Between the gear box and the motor of a portable magnetic drill, this flange closes one and carries the other. With the datum on the spindle's axis in the joint face, x to the rear and z up, it holds needle bearings of 14 mm outside diameter at x = 0, z = -7 to 3, and 10 mm at x = 38, z = 0 to 9, loaded with about 320 N and 140 N, and the motor's 22 mm ball bearing at x = 17, z = 4 to 11, below which a 7.7 mm pinion reaches into the gears. The gear box has M5 threads at (-28, ±47) and (62, ±47), 5 mm dowels at (17, ±47), and leaves room back to x = 71. The motor case, 88.2 mm in its mouth, stands at z = 11 on four 4.8 mm screws, 51 mm from its axis at 45 degrees, and blows its cooling air out there; an M8 side handle goes in front. Yearly need: 1,500.

Two shafts run in both flange and gear box, so the two needle seats are held to a position of 0.02 mm from the dowel holes and cut in one set-up with them. Aluminium A356, sand-cast and milled, keeps the mass on the moving head low.

The plate is 7 mm thick with low ribs. Four pads rise from it to the motor case and leave a 4 mm gap between them for the air. Each pad ends in a 2 mm step that centres the case's mouth.

The ball bearing and the spindle's needle bearing overlap in plan: 17 mm between axes, against 11 + 7 mm of radius. They must lie at different heights, so a 24 mm boss holds most of the needle bearing below the joint. Only 1 mm of metal is left between the two seats.

The pinion's way is 13 mm wide, so a sleeve can back the ball bearing's inner ring while the armature is pressed in. A boss in front takes the handle.

The part in FreeCAD (millimetres):

```python
"""Motor flange."""

import math

import FreeCAD as App
import Part
from FreeCAD import Vector

PITCH = 1.25  # ISO metric coarse, M8
STOCK = 2.5  # machining stock on castings
DRAFT = 1.5
SEAT_608 = 21.99
DOWEL_FREE = 5.02
CUP_FIT = 0.02  # a drawn cup's seat is this much under size: R6, for light metal
ARMATURE_TEETH, WHEEL_TEETH, SHAFT_TEETH, GEAR_TEETH = (0.6, 10, 0.45), (0.6, 60, -0.45), (0.8, 12, 0.35), (0.8, 83, -0.35)
SHAFT_X = GEAR_TEETH[0] * (GEAR_TEETH[1] + SHAFT_TEETH[1]) / 2
MOTOR_X = SHAFT_X - WHEEL_TEETH[0] * (WHEEL_TEETH[1] + ARMATURE_TEETH[1]) / 2
DRUM_R = 45
FLANGE_T = 7
FLANGE = [(69, 54), (-34, 54), (-46.2, 0), (-34, -54), (69, -54)]
CORNERS = [(MOTOR_X + x, y) for x in (-45, 45) for y in (-47, 47)]
DOWELS = [(MOTOR_X, -47), (MOTOR_X, 47)]
CORNER_SEAT = 5
CASE_Z = 11
SPIGOT_H = 2
SIDE_GRIP_Z = 6
FOOT_SEAT = 4.5
TOP_CUP, SHAFT_CUP, TOP_BOSS_D, TOP_BOSS_LOW = (14, 10, 10), (10, 6, 9), 24, -7  # BK1010 and BK0609 as outside, bore, width
FOOT_R = 51
MOUTH_D = 88.2

SPIGOT_R = MOUTH_D / 2 - 0.02
PINION_WAY, RING_RELIEF = 13, (15, SPIGOT_H + 9)  # the way passes a press sleeve to the bearing's inner ring; the relief as diameter, depth
CORNER_SPOT = 10  # DIN 974 for M5
RIB, RIB_BAR, RIB_T, RIB_H = [(-39, 19), (-33, 24), (-29, 36)], [(-15, 50), (52, 50)], 3.5, 2
PAD_DRAFT = 5
THROUGH = 30

top = CASE_Z + SPIGOT_H
UP, DOWN = Vector(0, 0, 1), Vector(0, 0, -1)


def arc(a, b, c):
    return Part.Arc(a, b, c).toShape()


def line(a, b):
    return Part.LineSegment(a, b).toShape()


def towards(a, b, distance):
    """The point at a distance from a on the way to b."""
    return a + (b - a).normalize() * distance


def outline(z):
    """The flange's drafted outline at height z."""
    inset = z * math.tan(math.radians(DRAFT))
    points = [Vector(x, y, z) for x, y in FLANGE]
    arcs = []
    for i, corner in enumerate(points):
        radius = DRUM_R if corner.y == 0 else 7
        before = (points[i - 1] - corner).normalize()
        after = (points[(i + 1) % len(points)] - corner).normalize()
        inward = (before + after).normalize()
        half = before.getAngle(inward)
        centre = corner + inward * (radius / math.sin(half))
        tangent = radius / math.tan(half)
        arcs.append([
            towards(centre, corner + before * tangent, radius - inset),
            towards(centre, corner, radius - inset),
            towards(centre, corner + after * tangent, radius - inset),
        ])
    edges = []
    for i, points_on_arc in enumerate(arcs):
        edges.append(arc(*points_on_arc))
        edges.append(line(points_on_arc[2], arcs[(i + 1) % len(arcs)][0]))
    return Part.Wire(edges)


def slot(start, end, y, radius, z):
    """A slot along x, with the centres of its ends at start and end."""
    a, b = Vector(start, y - radius, z), Vector(end, y - radius, z)
    c, d = Vector(end, y + radius, z), Vector(start, y + radius, z)
    return Part.Wire([
        line(a, b),
        arc(b, Vector(end + radius, y, z), c),
        line(c, d),
        arc(d, Vector(start - radius, y, z), a),
    ])


plate = Part.makeLoft([outline(0), outline(FLANGE_T)], True, True)
plate = plate.makeFillet(2, [e for e in plate.Edges if e.BoundBox.ZMin > FLANGE_T / 2])

# for the spindle's upper bearing
top_boss = Part.Face(Part.makePolygon([
    Vector(0, 0, TOP_BOSS_LOW),
    Vector((TOP_BOSS_D - 1) / 2, 0, TOP_BOSS_LOW),
    Vector(TOP_BOSS_D / 2, 0, -STOCK),
    Vector(TOP_BOSS_D / 2, 0, 0),
    Vector(0, 0, 0),
    Vector(0, 0, TOP_BOSS_LOW),
])).revolve(Vector(0, 0, 0), UP, 360)

rib_start, rib_middle, rib_end = [Vector(x, y, FLANGE_T - 1) for x, y in RIB]
rib_centre = Part.Circle(rib_start, rib_middle, rib_end).Center
outer = [towards(p, rib_centre, -RIB_T / 2) for p in (rib_start, rib_middle, rib_end)]
inner = [towards(p, rib_centre, RIB_T / 2) for p in (rib_start, rib_middle, rib_end)]
start_tip = rib_start - UP.cross(rib_start - rib_centre).normalize() * (RIB_T / 2)
end_tip = rib_end + UP.cross(rib_end - rib_centre).normalize() * (RIB_T / 2)
rib = Part.Face(Part.Wire([
    arc(*outer),
    arc(outer[2], end_tip, inner[2]),
    arc(inner[2], inner[1], inner[0]),
    arc(inner[0], start_tip, outer[0]),
])).extrude(Vector(0, 0, RIB_H + 1))

(bar_start, bar_y), (bar_end, _) = RIB_BAR
rib_bar = Part.Face(slot(bar_start, bar_end, bar_y, RIB_T / 2, FLANGE_T - 1)).extrude(Vector(0, 0, RIB_H + 1))


# the bearing pads, circles of radius 17 and 10 that meet at (15, +-8) from the motor's axis
def bearing_section(z):
    """The drafted outline of the bearing pads at height z, round where the circles meet."""
    inset = (z - FLANGE_T + 1) * math.tan(math.radians(PAD_DRAFT))
    motor, shaft = Vector(MOTOR_X, 0, z), Vector(SHAFT_X, 0, z)
    low, high = Vector(MOTOR_X + 15, -8, z), Vector(MOTOR_X + 15, 8, z)
    low_motor, low_shaft = towards(low, motor, inset), towards(low, shaft, inset)
    high_motor, high_shaft = towards(high, motor, inset), towards(high, shaft, inset)
    return Part.Wire([
        arc(low_shaft, Vector(SHAFT_X + 10 - inset, 0, z), high_shaft),
        arc(high_shaft, towards(high, (high_shaft + high_motor) * 0.5, inset), high_motor),
        arc(high_motor, Vector(MOTOR_X - 17 + inset, 0, z), low_motor),
        arc(low_motor, towards(low, (low_motor + low_shaft) * 0.5, inset), low_shaft),
    ])


bearing_pad = Part.makeLoft([bearing_section(FLANGE_T - 0.5), bearing_section(top)], True, True)

# the motor case stands on these; its cooling air leaves between them
foot_inset = (top - FLANGE_T + 1) * math.tan(math.radians(PAD_DRAFT))
foot_pad = Part.makeLoft([
    slot(FOOT_R - 4, FOOT_R, 0, 7.5, FLANGE_T - 1),
    slot(FOOT_R - 4, FOOT_R, 0, 7.5 - foot_inset, top),
], True, True)
spigot_cut = Part.makeCylinder(SPIGOT_R + 16, 5, Vector(0, 0, CASE_Z)).cut(
    Part.makeCylinder(SPIGOT_R, 7, Vector(0, 0, CASE_Z - 1))
)
foot_pad = foot_pad.cut(spigot_cut)
foot_pads = [
    foot_pad.rotated(Vector(0, 0, 0), UP, angle).translated(Vector(MOTOR_X, 0, 0))
    for angle in (45, 135, 225, 315)
]

# boss for a side handle
handle_profile = [(-15, -1), (15, -1), (15, 1), (7, top - 0.5), (-7, top - 0.5), (-15, 1), (-15, -1)]
handle = Part.Face(Part.makePolygon([Vector(-46, y, z) for y, z in handle_profile])).extrude(Vector(15, 0, 0))
handle = handle.makeFillet(4, [
    e for e in handle.Edges if e.BoundBox.ZMin > top - 1 and e.BoundBox.XLength > 14
])
handle_boss = handle.common(Part.makeLoft([outline(0), outline(top)], True, True))

# the boss takes the plate's place where they meet, so that the drum's face stays whole
flange = plate.cut(handle).multiFuse([
    handle_boss,
    top_boss,
    rib,
    rib.mirror(Vector(0, 0, 0), Vector(0, 1, 0)),
    rib_bar,
    rib_bar.mirror(Vector(0, 0, 0), Vector(0, 1, 0)),
    bearing_pad,
] + foot_pads).removeSplitter()


def hole(diameter, depth, start, direction):
    return Part.makeCylinder(diameter / 2, depth, start, direction)


motor_axis = Vector(MOTOR_X, 0, top)
side_grip = Vector(-45, 0, SIDE_GRIP_Z)

holes = [
    hole(SEAT_608, SPIGOT_H + 7, motor_axis, DOWN),
    hole(*RING_RELIEF, motor_axis, DOWN),
    hole(PINION_WAY, THROUGH, motor_axis, DOWN),
    hole(SHAFT_CUP[0] - CUP_FIT, SHAFT_CUP[2], Vector(SHAFT_X, 0, 0), UP),
    hole(TOP_CUP[0] - CUP_FIT, TOP_CUP[2], Vector(0, 0, TOP_BOSS_LOW), UP),
]
for x, y in CORNERS:
    holes.append(hole(5.5, THROUGH, Vector(x, y, top), DOWN))
    holes.append(hole(CORNER_SPOT, top - CORNER_SEAT, Vector(x, y, top), DOWN))
for x, y in DOWELS:
    holes.append(hole(DOWEL_FREE, THROUGH, Vector(x, y, top), DOWN))
for angle in (45, 135, 225, 315):
    a = math.radians(angle)
    foot = Vector(MOTOR_X + FOOT_R * math.cos(a), FOOT_R * math.sin(a), 0)
    holes.append(hole(5.5, THROUGH, foot, UP))
    holes.append(hole(10, FOOT_SEAT, foot, UP))
# A thread, and its tapping hole two pitches deeper.
holes.append(hole(8, 9, side_grip, Vector(1, 0, 0)))
holes.append(hole(6.8, 9 + 2 * PITCH, side_grip, Vector(1, 0, 0)))

for tool in holes:
    flange = flange.cut(tool)

result = flange
Part.show(result)
```
